On a robot's turning turret, cables lie in an open cast trough that has to be closed against spatter. Coordinates are from the swivel axis, x forward and y left. The rim is flat, with M5 threads at (-10, -173), (-112, -166), (-158, -92), (-202, -18), (-190, 82) and (-112, 168). A lifting bracket bolts down through the same surface with M10 at (-66.6, -36.1) and (-120.3, 43.5). Ahead stand a cast cheek, from x = -28 between y = -76 and -10, and a motor, from x = -46 for y above 40. An 18 mm harness climbs out forward at x = 8 to 80, y about -124, and needs shielding from above; at x = 80 it enters a 35 mm conduit. Motor leads rise beside (-85, 125) and must be tied 16 and 84 mm above the rim. Each of 2,000 robots a year takes one.

One sheet can close the trough, shield part of the harness and hold the leads, which saves two brackets and their screws. It is cut by laser from 3.04 mm DC01 and folded twice.

The outline follows the trough's foot, set in 2.5 mm. The casting's draft takes 2.0 mm of that by the rim, so the edge lies only 0.5 mm inside it. On a casting that runs small it can stand slightly proud, so it must be well broken. The front edge steps back round the cheek and the motor.

Over the harness the flat sheet runs on to x = 33, as a tongue 84 mm wide between the cheek and a cast guard at y = -170, 4 mm clear of the guard. There is room for it, as the harness still lies over 40 mm below the rim there. At the tongue's end a flange is bent up 72° and screens the harness from behind where it rises past the rim. Folded at x = 8, where the climb begins, so steep a flange would reach only x = 25 and leave 55 of the harness's 72 mm open from above. Now its lip reaches x = 50, some 10 mm clear of the conduit's clamp, and 42 mm are roofed.

The cover leaves the other 30 mm, up to x = 80, open from above, but for what the clamp shades from about x = 58. It can't roof them all, for the harness itself rises past the rim near x = 70. So before the robot welds, the harness must get a spatter-proof sleeve of silicone-coated glass fibre from x = -35 to 20 mm inside the conduit at x = 80. It starts that far under the cover because the harness lies some 70 mm below the rim there, and spatter also flies in aslant. That takes some 195 mm of sleeve, with a bore of 20 mm and at most 26 mm outside, so that it enters the conduit. It is slid on before the plugs are fitted, and tied at its rear end. This is asked of the harness's designer; the harness doesn't have the sleeve yet.

At the left a narrow post, 88 mm long, is bent upright out of a notch in the sheet. It tapers to a 12 mm bar for the upper cable tie; two 6 mm holes near its foot take the lower tie.

Six M5 screws hold the edge, and the lifting bracket clamps the middle. The cover is too large to tumble, so its edges are broken by hand before powder coating.

The part in OpenSCAD (millimetres):

```openscad
// Deck cover. The origin is on the swivel axis, 272 below the trough's rim; z is up.

$fn = 180;
eps = 0.01;

SHEET = 3.04;
BEND_RADIUS = SHEET;  // inside the bend
M5_CLEARANCE = 5.5;
M10_CLEARANCE = 11;

TUB_TOP = 272;
TUB = [[-106, -172, 12], [72, -150, 32], [132, -50, 56], [120, 60, 68], [62, 130, 60], [-96, 152, 32], [-166, 62, 40], [-204, -18, 12]];
DECK_NOTCH_X = -104;
DECK_TIE_Y = 125;
DECK_TIES = [288, 356];
POST = 48;
DECK_BOLTS = [[-10, -173], [-112, -166], [-158, -92], [-202, -18], [-190, 82], [-112, 168]];
BRACKET_FROM = [-66, -96];
BRACKET_ANGLE = 124;
BRACKET_BOLTS = [for (x = [50, 146]) BRACKET_FROM + polar(x, BRACKET_ANGLE) + polar(33, BRACKET_ANGLE - 90)];

near = DECK_TIE_Y - POST / 2;
far = DECK_TIE_Y + POST / 2;

function polar(radius, angle) = radius * [cos(angle), sin(angle)];
function unit(v) = v / norm(v);
function xy(p) = [p[0], p[1]];

// The points of a corner at p, rounded to radius r.
function corner(before, p, after, r, steps = 24) =
    r == 0 ? [p] :
    let (
        a = unit(before - p),
        b = unit(after - p),
        half = acos(a * b) / 2,
        centre = p + unit(a + b) * r / sin(half),
        from = p + a * r / tan(half) - centre,
        start = atan2(from[1], from[0]),
        sweep = (180 - 2 * half) * sign(cross(b, a))
    )
    [for (i = [0 : steps]) centre + polar(r, start + sweep * i / steps)];

// A polygon's points through corners [x, y] or [x, y, radius].
function outline(points) =
    let (n = len(points))
    [for (i = [0 : n - 1])
        each corner(xy(points[(i + n - 1) % n]), xy(points[i]), xy(points[(i + 1) % n]),
                    len(points[i]) > 2 ? points[i][2] : 0)];

// A sketch like a belt round circles [x, y, radius].
module belted(circles, inset = 0) {
    hull()
        for (c = circles)
            translate([c[0], c[1]]) circle(c[2] - inset);
}

// The section of a bend, with short tails into the sheet and the flange.
module bend(angle, steps = 32) {
    inner = BEND_RADIUS;
    outer = BEND_RADIUS + SHEET;
    tail = polar(eps, angle);
    function at(r, a) = [r * sin(a), outer - r * cos(a)];
    polygon(concat(
        [[-eps, 0]],
        [for (i = [0 : steps]) at(outer, angle * i / steps)],
        [at(outer, angle) + tail, at(inner, angle) + tail],
        [for (i = [steps : -1 : 0]) at(inner, angle * i / steps)],
        [[-eps, SHEET]]
    ));
}

// Bends a flange up from the deck, along an edge with the flange to its left.
// The flange's sketch has x along the edge and y outward from the bend.
module fold(start, end, angle) {
    along = end - start;
    axis = BEND_RADIUS + SHEET;
    translate([start[0], start[1], TUB_TOP]) rotate(atan2(along[1], along[0])) {
        rotate([90, 0, 90]) linear_extrude(norm(along)) bend(angle);
        translate([0, 0, axis]) rotate([angle, 0, 0]) translate([0, 0, -axis])
            linear_extrude(SHEET) children();
    }
}

// A plain flange's sketch.
module flap(length, height, radius = 0) {
    polygon(outline([[0, 0], [length, 0], [length, height, radius], [0, height, radius]]));
}

// A flange's sketch that tapers to a bar for a cable tie.
module tie_finger(root, height) {
    a = root / 2 - 6;
    b = root / 2 + 6;
    bar = height - 18;
    polygon(outline([[0, 0], [root, 0], [root, 0.2 * bar], [b, bar], [b, height, 3], [a, height, 3], [a, bar], [0, 0.2 * bar]]));
}

module deck() {
    difference() {
        belted(TUB, 2.5);
        // leaves a tongue over the harness
        polygon(outline([
            [8, -200], [250, -200], [250, 220], [-54, 220],
            [-54, far + 4], [DECK_NOTCH_X, far + 4, 2], [DECK_NOTCH_X, near - 4, 2], [-54, near - 4],
            [-54, 38], [-34, 38, 6], [-34, -82, 5], [33, -82], [33, -166], [8, -166, 3]
        ]));
    }
    translate([DECK_NOTCH_X, DECK_TIE_Y]) square([12, POST], center = true);
}

module deck_holes(spots, d) {
    for (p = spots)
        translate([p[0], p[1], TUB_TOP - eps]) cylinder(d = d, h = SHEET + 2 * eps);
}

// for the lower cable tie
module post_holes() {
    for (y = [-8, 8])
        translate([DECK_NOTCH_X + 6 + SHEET - eps, DECK_TIE_Y + y, DECK_TIES[0]])
            rotate([0, 90, 0]) cylinder(d = 6, h = SHEET + 2 * eps);
}

difference() {
    union() {
        translate([0, 0, TUB_TOP]) linear_extrude(SHEET) deck();
        // steep screen behind the rising harness
        fold([33, -82], [33, -166], 72) flap(84, 36, 5);
        // post for the motors' leads
        fold([DECK_NOTCH_X + 6, far], [DECK_NOTCH_X + 6, near], 90) tie_finger(POST, 88);
    }
    deck_holes(DECK_BOLTS, M5_CLEARANCE);
    deck_holes(BRACKET_BOLTS, M10_CLEARANCE);
    post_holes();
}
```
